A robot arm stands on a welded pedestal, which is screwed to a travelling carriage. This is the pedestal's bottom plate.

Datum: the arm's swivel axis on the carriage's top face; x across the rail, y along it.

- Carriage: eight M16 threads at (±45, ±222) and (±135, ±232); 12 mm dowels at (90, 225) and (−90, −225); a window of 300 × 290 mm with 40 mm corners.
- Pedestal webs above, all 12 mm thick: two at x = ±184, 490 mm long; two at y = ±168 between them; two short ones at x = 0, from y = ±174 to ±245.
- Load: tilting moment of 9 kN m at peak, in any direction.
- The pedestal must come off and return to the same place.
- 100 a year, in a paint booth.

At peak the 9 kN m puts about 16 kN on a corner screw, since the screws stand closer together across the rail than along it. That screw is 43 mm from the nearest web. Over a strip 100 mm wide, a 19 mm plate then sees 16,000 × 43 / 6,017 = about 115 MPa. A 12 mm plate would see nearly 290 MPa, above the yield of S235.

I take 20 mm S235, which welds readily to the webs, laser cut it and, once the webs are welded on, face the underside to 19 mm so that it lies flat on the carriage. The outline is 400 × 510 mm. That leaves a 10 mm ledge outside the webs for the weld.

The window repeats the carriage's own and saves about 13 kg. The screw holes are 17.5 mm and leave the locating to two dowel holes, reamed to 12.03 mm, also after welding, so that the pedestal slides on and off by hand.

With dowel holes at (90, 225) and (−90, −225), the pedestal would also go on half a turn round, and the arm would then stand off its old place by the errors of machining. So I put the second hole at (−80, −225). Turned round, the pedestal then fits its dowels only 10 mm to one side, where no screw finds its thread, as the screw holes give just 0.75 mm. I ask the carriage's designer to move that dowel by the same 10 mm, from (−90, −225) to (−80, −225), before the plate is made, as it does not fit the dowels where they stand now.

The model, in CadQuery:

```python
"""Riser foot."""

import cadquery as cq


def corners(x, y):
    return [(x, y), (-x, y), (-x, -y), (x, -y)]


CLEARANCE = {3: 3.4, 4: 4.5, 5: 5.5, 6: 6.6, 8: 9, 10: 11, 12: 13.5, 16: 17.5, 20: 22}
BIG_DOWEL_SLIDE = 12.03
DECK_WINDOW = (300, 290, 40)
RISER_W = 400
RISER_L = 510
RISER_FOOT_T = 19
RISER_BOLT_M = 16
RISER_BOLTS = corners(45, 222) + corners(135, 232)
RISER_DOWELS = [(90, 225), (-80, -225)]  # not symmetric, so that the pedestal can be screwed on one way round only


def oblong(x, y, radius, thick):
    return cq.Workplane("XY").rect(x, y).extrude(thick).edges("|Z").fillet(radius)


def foot_blank():
    return oblong(RISER_W, RISER_L, 8, RISER_FOOT_T).cut(oblong(*DECK_WINDOW, RISER_FOOT_T))


result = (
    foot_blank()
    .faces(">Z")
    .workplane(origin=(0, 0, 0))
    .pushPoints(RISER_BOLTS)
    .hole(CLEARANCE[RISER_BOLT_M])
    .pushPoints(RISER_DOWELS)
    .hole(BIG_DOWEL_SLIDE)
)
```
